A tailstock is moved along its table and clamped by hand, without a spanner. This part tightens the clamping bolt and carries the hand lever.

- Bolt: M12, standing 18 mm above the tailstock's flat iron top, in an 18 mm clearance hole.
- Lever: a 12.7 mm round stem with an M10 stud 14 mm long. It rises outward at 45 degrees. Its knob lies about 62 mm from the bolt's axis, and the hand pushes with about 100 N.
- Another lever passes 35 mm from the bolt's axis, from 20 mm above the seat upward.
- Oil and grinding grit reach it.
- Make 40 a year.

A push of 100 N at 62 mm is 6.2 N m. The wide foot rubs on the iron at a mean radius of 14.6 mm, so with a friction of 0.15 the push puts about 6,200 / (0.28 + 0.15 x (6.3 + 14.6)) = 1,800 N into the bolt; the 0.28 and 6.3 mm are for the thread's pitch and its friction. The foot is 38 mm in diameter, so it covers the 18 mm hole and presses on the iron with only 2 MPa. It also stays well inside the 35 mm left by the neighbouring lever.

Above the 6 mm foot the body is 34 mm across. Its top is a 45 degree cone, so the lever's hole enters square to the surface. The stem can't seat on the cone itself: its flat shoulder would touch only at two spots, above and below the hole, and stand about 1.2 mm clear at the sides, where the hand's push bears. So a flat is milled 1.4 mm deep across the cone, and takes the whole shoulder. The hole is M10, 18 mm deep from this flat, which gives the tap 4 mm to run out past the 14 mm stud.

The M12 thread is 22 mm deep. With 18 mm of bolt standing up, 4 mm remains for tightening. The closed top keeps grit out of the thread, and this sets the nut's height of 56 mm. A nut 44 mm high would leave at best 0.8 mm of steel between this hole and the lever's, and real drill points would break through. Here the M12 hole is drilled 27 mm deep, so that its tap has 5 mm to run out. Both holes are drawn with flat bottoms; their drill points go about 3 mm deeper, and still leave over 2 mm of steel between them. The nut is turned, milled and tapped from C45.

The part in CadQuery (millimetres):

```python
"""Clamp nut."""

import cadquery as cq

LEVER_SOCKET = 18

CLAMP_LEVER = cq.Plane(origin=(11, 0, 48), xDir=(0, 1, 0), normal=(-1, 0, -1))  # the flat that the stem seats on

nut = (
    cq.Workplane("XZ")
    .polyline([(0, 0), (19, 0), (19, 6), (17, 8), (17, 44), (5, 56), (0, 56)])
    .close()
    .revolve(360, (0, 0), (0, 1))
)
bore = cq.Workplane("XY").circle(12 / 2).extrude(27)  # tapped 22 deep
flat = cq.Workplane(CLAMP_LEVER).circle(15).extrude(-5)  # milled right across the cone
socket = cq.Workplane(CLAMP_LEVER).workplane(offset=-1).circle(10 / 2).extrude(LEVER_SOCKET + 1)

result = nut.cut(bore).cut(flat).cut(socket)
```
